- At the left end of a battery module, this ties two cell rows together and carries the monitor board, the fuse and the negative terminal post.
- Datum: midway between the rows at their mid-height; x to the front, y up, z outward from the rows' mounting bosses.
- Bosses with M4 threads: x = ±62, y = ±40.
- Board: 190 x 106 mm, centred at y = -10, its back at z = 10. Its six fixings are at x = -89, 0 and 89, y = -58 and 38.
- Three insulators, 18 mm across flats, fixed by M5 screws from behind: x = -60, 0 and 64, y = 61.5.
- Room: live posts at x = ±115, y = 61.5; a steel leg at z = 19, up to y = -66.5.
- Shock of 25 g: up to 1.8 kN between the rows at this end. The rows must not shift against each other. Sealed housing.
- 200,000 a year.

One sheet can do both jobs, because everything it carries sits in front of the same four bosses. It is pierced and folded from 1.5 mm galvanised coil in a progressive die, and needs no coating afterwards.

- **204 mm wide.** It backs the whole board with 7 mm to spare at each side, and stays 13 mm from the live posts.
- **148 mm high.** The board takes the lower part and the insulators a line above it. The top flange passes at least 5 mm from the insulators.
- **Flanges 10 mm deep, top and bottom.** They stiffen the wide sheet against the weight of board and fuse in a shock. They end level with the board's back and 9 mm short of the steel leg.
- **Four screws, two to a row.** They keep the rows from sliding or leaning separately. Across the holes the sheet bears about 1,800 / ((148 - 14.5) x 1.5) = 9 MPa.
- **Holes.** 4.5 mm for M4, 5.5 mm for M5, and 4.2 mm for pressed-in standoffs.

CAD program (FreeCAD, mm):

```python
"""Monitor bracket. Ties the two rows together and carries the monitor board, the fuse and the minus post; x to the front, y up, z away from the rows. The origin lies 115 below the brief's datum: the rows' mid-height is at y = 115."""

import FreeCAD as App
import Part
from FreeCAD import Vector

SIDES = (-1, 1)
CLEAR = {3: 3.4, 4: 4.5, 5: 5.5, 6: 6.6, 8: 9, 10: 11}  # clearance holes, ISO 273
SHEET, SHEET_R = 1.5, 2  # the sheet's thickness; the inner radius of its bends
POLE_Z = 61.5
ROW_Y = 62
ROW_Z = 115
PLATE_BOSS_Z = 40
BAR_Z = ROW_Z + POLE_Z
BRACKET_W, BRACKET_LOW, BRACKET_HIGH = 204, 46, 194
FUSE_PITCH = 64
FUSE_YS = (-FUSE_PITCH, 0)
MINUS_Y = 60
BRACKET_POSTS = [(-y, BAR_Z) for y in (*FUSE_YS, MINUS_Y)]
STANDOFF_D = 4.2
MONITOR_Z = 105
MONITOR_HOLES = [(x * 89, y * 48) for x in (-1, 0, 1) for y in SIDES]


def block(inset, r):
    """A block as wide as the bracket, inset at its low, high and back faces, with its two long back edges rounded."""
    box = Part.makeBox(
        BRACKET_W, BRACKET_HIGH - BRACKET_LOW - 2 * inset, 10,
        Vector(-BRACKET_W / 2, BRACKET_LOW + inset, inset),
    )
    edges = [e for e in box.Edges if abs(e.Length - BRACKET_W) < 0.001 and abs(e.CenterOfMass.z - inset) < 0.001]
    return box.makeFillet(r, edges)


def pierce(shape, d, spots):
    return shape.cut([Part.makeCylinder(d / 2, SHEET + 2, Vector(x, y, -1)) for x, y in spots])


def round_corners(sheet, t, r):
    """Rounds the corners of a sheet's outline: the sharp edges that run through its thickness."""
    return sheet.makeFillet(r, [e for e in sheet.Edges if abs(e.Length - t) < 0.001])


BRACKET_SCREWS = [(y * ROW_Y, ROW_Z + z * PLATE_BOSS_Z) for y in SIDES for z in SIDES]


def about(middle, spots):
    return [(middle[0] + x, middle[1] + y) for x, y in spots]


bracket = block(0, SHEET_R + SHEET).cut(block(SHEET, SHEET_R)).removeSplitter()
bracket = round_corners(bracket, SHEET, 3)
bracket = pierce(bracket, CLEAR[4], BRACKET_SCREWS)
bracket = pierce(bracket, CLEAR[5], BRACKET_POSTS)
bracket = pierce(bracket, STANDOFF_D, about((0, MONITOR_Z), MONITOR_HOLES))

result = bracket
Part.show(result)
```
